- The fixed core of a drone's outrunner motor: it holds bearings and stator and bolts to the arm.
- Datum: centre of the sole, z up, x outward along the arm.
- Arm: four M3 screws on a 19 mm circle at 45 degrees to x; they reach 4 mm above the sole.
- Bearings, 5 × 11 × 5 mm: at z = 2.6 to 7.6 and z = 17 to 22. The shaft pulls the lower one upward with 36 N.
- Stator stack: z = 7 to 22, bore 13.5 mm with a flat 6.35 mm from the axis on −x. It passes on 0.58 N m.
- Windings hang down to z = 5.1, outside radius 9 mm.
- Three leads, 7.1 mm wide together, leave toward −x and drop to the arm.
- Cooling air must enter from below.
- 4,000 a year.

Both bearings must share one axis with the stator, so this is a turned part, from 6061-T6 bar. Milling then adds the feet, threads and flat, and the piece is anodised with both bearing seats plugged: a coat 0.01 mm thick would narrow them by about 0.007 mm and make the press half as tight again.

The bearing seats are bored 0.014 mm under size for a press fit. Between them a 9.6 mm shoulder remains, and the lower bearing's 36 N pushes straight against it. Outside, a 13.46 mm tube leaves 0.04 mm for adhesive in the stator's bore. A 15 mm step at z = 7 sets the stack's height. The flat on −x lines up the slots with the leads and keys the stack against turning; the wall there is still 0.8 mm.

The 25 mm foot is 4 mm thick, the full reach of the screws, and stays 1.1 mm under the windings. Four scallops cut it into feet round the screws. Air enters through them, and the one on −x lets the leads down.

The part in CadQuery (millimetres):

```python
"""Motor base."""

import cadquery as cq

MOTOR_PCD = 19  # standard 19 mm motor pattern, four M3
BASE_D, BASE_T, SCALLOP_R, SCALLOP_AT = 25, 4, 6, 14.5
STATOR_Z = 7
STATOR_SEAT_D = 13.5
STATOR_STEP_D = 15
STATOR_FLAT = 6.35  # from the axis: the flat on the tube and in each sheet's bore lines up the slots, and turns them to the leads' way out
GLUE_GAP = 0.04
BEARING_D = 11
BEARING_W = 5
BEARING_SEAT_PRESS = 0.014
BEARING_Z, SHOULDER_D, TUBE_H = (2.6, 17), 9.6, 22
LEAD_IN = 0.3


def base_outside():
    """(radius, height) from the sole to the top of the bearing tube."""
    r, tube, step = BASE_D / 2, STATOR_SEAT_D / 2 - GLUE_GAP / 2, STATOR_STEP_D / 2
    return [(r - LEAD_IN, 0), (r, LEAD_IN), (r, BASE_T - 0.5), (r - 0.5, BASE_T), (step + 1, BASE_T), (step, BASE_T + 1), (step, STATOR_Z), (tube, STATOR_Z), (tube, TUBE_H - LEAD_IN), (tube - LEAD_IN, TUBE_H)]


def base_bore():
    """(radius, height) from the top down: two bearing seats with a shoulder between them."""
    seat, shoulder, lower = (BEARING_D - BEARING_SEAT_PRESS) / 2, SHOULDER_D / 2, BEARING_Z[0] + BEARING_W
    return [(seat + LEAD_IN, TUBE_H), (seat, TUBE_H - LEAD_IN), (seat, BEARING_Z[1]), (shoulder, BEARING_Z[1]), (shoulder, lower), (seat, lower), (seat, LEAD_IN), (seat + LEAD_IN, 0)]


base = cq.Workplane("XZ").polyline(base_outside() + base_bore()).close().revolve(360, (0, 0, 0), (0, 1, 0))

# cooling air and the leads pass between the feet
scallops = cq.Workplane("XY").polarArray(SCALLOP_AT, 0, 360, 4).circle(SCALLOP_R).extrude(STATOR_Z)
motor_holes = cq.Workplane("XY").polarArray(MOTOR_PCD / 2, 45, 360, 4).circle(1.5).extrude(TUBE_H)
flat = (
    cq.Workplane("XY")
    .box(BASE_D, BASE_D, TUBE_H, centered=(False, True, False))
    .translate((GLUE_GAP / 2 - STATOR_FLAT - BASE_D, 0, STATOR_Z))
)

result = base.cut(scallops).cut(motor_holes).cut(flat)
```
